- Where the lead leaves a micro servo, this part grips it, guards it from the case's edges and takes a tug on it.
- Datum: y = 0 at the case's outer face, positive outward; z = 0 at the lead's centre.
- Lead: flat ribbon of three 1.2 mm cores at 1.27 mm pitch, 3.74 × 1.2 mm, glued into this part.
- Slot through the case wall: 5.4 mm wide and 2.5 mm high, centred on the lead. It closes from above and below when the case is screwed together.
- Behind the wall: bearing face at y = -0.87; free width 6.84 mm; metal above z = 0.3 beyond 2.7 mm each side of the middle, and above z = 1.25 between; floor at z = -2.2, stepped up to -1.5 beyond 2.1 mm each side of the middle; a circuit board from y = -2.35 inward.
- Outside there is free room, but the servo must still pass its cut-out at a tilt.
- Dry outdoor use, some oil and grease.
- 50,000 a year.

The closing case can do part of the gripping if the part is soft and a little too tall. NBR rubber stands the grease, but plain NBR under strain cracks outdoors from ozone, so the grade must be an ozone-resistant blend with PVC. Moulding gives the stepped shape, with a slide for the lead's way.

The neck is 5.4 mm wide and 2.8 mm high, so the 2.5 mm slot squeezes it by 0.3 mm onto the lead. About 0.8 mm of rubber is left all round the ribbon, whose way matches its outline. The squeeze acts on only 0.87 mm of the lead's length, so glue in the way passes a tug on to the rubber.

Two ears behind the wall take a tug. They are 6.7 mm across, so each reaches 0.65 mm past the slot and still fits the 6.84 mm space. They stand only 1.6 mm high and stop at z = 0.2, under the metal. At 1.1 mm long they end 0.34 mm short of the board.

Outside, a 6.6 × 4 mm flange covers the slot and stops the grommet from being pushed in. It is only 0.8 mm thick, which helps the servo through its cut-out.

CAD program (build123d, mm):

```python
"""Grommet."""

from build123d import *

LENGTH = 22.9
PILOT_PLAY = 0.06  # a side, between the middle case and each cover
INNER_R = 0.25
BASE_ROOM_LENGTH = 21.2
TONGUE_END = BASE_ROOM_LENGTH / 2 - PILOT_PLAY
CORE_D, CORE_PITCH = 1.2, 1.27
NECK_WIDTH = 5.4
NECK_HEIGHT = 2.8
EAR_WIDTH, EAR_HEIGHT, EAR_LENGTH = 6.7, 1.6, 1.1
FLANGE_WIDTH, FLANGE_HEIGHT, FLANGE_LENGTH, FLANGE_R = 6.6, 4, 0.8, 0.8


def grommet_outside():
    """The lead runs along y, and the outer face of the case lies on y = 0. Two ears behind the cover's wall take a pull."""
    wall_y = TONGUE_END - LENGTH / 2
    with BuildPart() as grommet:
        with BuildSketch(Plane.XZ):
            RectangleRounded(FLANGE_WIDTH, FLANGE_HEIGHT, FLANGE_R)
        extrude(amount=-FLANGE_LENGTH)
        with BuildSketch(Plane.XZ):
            RectangleRounded(NECK_WIDTH, NECK_HEIGHT, INNER_R)
        extrude(amount=EAR_LENGTH - wall_y)
        with BuildSketch(Plane.XZ.offset(-wall_y)):
            with Locations((0, (EAR_HEIGHT - NECK_HEIGHT) / 2)):
                RectangleRounded(EAR_WIDTH, EAR_HEIGHT, INNER_R)
        extrude(amount=EAR_LENGTH)
    return grommet.part


def ribbon_outline():
    with BuildSketch(Plane.XZ) as outline:
        SlotCenterToCenter(2 * CORE_PITCH, CORE_D)
    return outline.sketch


with BuildPart() as grommet:
    add(grommet_outside())
    extrude(ribbon_outline(), LENGTH, both=True, mode=Mode.SUBTRACT)

result = grommet.part
```
